Inside the sealed drive wheel of a delivery robot, one piece must hold the motor's wound stack, the parking brake and an encoder head on a fixed axle. We need 400 a year.

Datum: the axle's collar face, z outward, x toward the key.
- Axle: 22 mm seat, 26 mm collar; a circlip sits at z = 20. Its 6 mm wide key stands 2.5 mm proud, from z = 1 to 19, with round ends.
- Stack: 76 mm bore, z = -12 to 18, concentric with the axle. Its windings leave 80 mm free beyond the outer end.
- Brake: 72 mm outside, 33.1 mm bore, seated at z = 7, with four M4 threads on a 40 mm square facing the collar. Its 2.5 mm lead leaves the seated face at (25, 4) and must pass to the collar side.
- Encoder head: 10 mm square with 2 mm corners, centred at (29, -5), its end at z = 1.5.
- Torque: 25.5 N m peak from the motor, 8 N m from the brake.

Stack and axle must share one axis, so I turn the stack's seat and the bore in one chucking, from aluminium 6061-T6. The seat is 76.06 mm for a press fit, with a 79 mm shoulder that stops the stack at z = 18 and clears the windings. The fit's hold is to be proved in a torque test.

A 7 mm web joins rim and boss. The 72.4 mm well beyond it takes the brake, whose bore fits over the 33 mm boss. That leaves a rim of only 1.8 mm under the stack.

The piece is 20 mm long and fills the space from collar to circlip. A broached keyway runs right through. At peak torque the key's flank carries 25.5 / 0.011 = 2,320 N on 12 × 2.9 mm, about 66 MPa.

A milled pocket, 10.2 mm square and 1.5 mm deep, locates the encoder head with 0.1 mm a side for adhesive. A 5 mm hole takes the brake lead in a soft bush.

The part in CadQuery (millimetres):

```python
"""Stator hub. Keyed to the axle, it centres the stack and the brake, and seats the encoder's head.
Here z = 0 is the stack's middle, 3 mm outward of the axle's collar face."""

import cadquery as cq

CLEAR = {3: 3.4, 4: 4.5, 5: 5.5, 6: 6.6}
STATOR_BORE = 76
STATOR_W = 30
STATOR_SEAT, STATOR_STOP_D = STATOR_BORE + 0.06, 79
SEAT_D = 22
WEB_Z = -3
WEB_T = 7
STATOR_HUB_D = 33
KEY_W = 6
KEY_DEPTH = 3.5
CLIP_Z = 17
BRAKE_D = 72
BRAKE_HOLES = 40
BRAKE_WAY, BRAKE_LEAD_AT, BRAKE_LEAD_HOLE = BRAKE_D + 0.4, (25, 4), 5
HEAD_AT = (29, -5)
HEAD_W = 10
HEAD_R = 2
HEAD_SEAT = 1.5
HEAD_PLAY = 0.1  # room for the adhesive round the encoder's head


def stator_seat():
    r = STATOR_SEAT / 2
    return [(r - 0.5, WEB_Z), (r, WEB_Z + 1), (r, STATOR_W / 2), (STATOR_STOP_D / 2, STATOR_W / 2)]


def stator_hub_bore():
    r = SEAT_D / 2
    return [(r + 0.5, WEB_Z), (r, WEB_Z + 0.5), (r, CLIP_Z)]


HEAD_POCKET = HEAD_W + 2 * HEAD_PLAY
HUB_KEYWAY = SEAT_D / 2 + KEY_W - KEY_DEPTH + 0.3

hub = (
    cq.Workplane("XZ")
    .polyline([*stator_seat(), (STATOR_STOP_D / 2, CLIP_Z), *stator_hub_bore()[::-1]])
    .close()
    .revolve(360, (0, 0, 0), (0, 1, 0))
)

web_top = cq.Workplane("XY", origin=(0, 0, WEB_Z + WEB_T))
brake_way = web_top.circle(BRAKE_WAY / 2).circle(STATOR_HUB_D / 2).extrude(CLIP_Z - WEB_Z - WEB_T)
keyway = cq.Workplane("XY", origin=(0, 0, WEB_Z)).box(
    HUB_KEYWAY, KEY_W, CLIP_Z - WEB_Z, centered=(False, True, False)
)
brake_holes = web_top.rarray(BRAKE_HOLES, BRAKE_HOLES, 2, 2).circle(CLEAR[4] / 2).extrude(-WEB_T)
lead_hole = web_top.center(*BRAKE_LEAD_AT).circle(BRAKE_LEAD_HOLE / 2).extrude(-WEB_T)
head_pocket = (
    cq.Workplane("XY", origin=(*HEAD_AT, WEB_Z))
    .rect(HEAD_POCKET, HEAD_POCKET)
    .extrude(HEAD_SEAT)
    .edges("|Z")
    .fillet(HEAD_R)
)

result = hub.cut(brake_way).cut(keyway).cut(brake_holes).cut(lead_hole).cut(head_pocket)
```
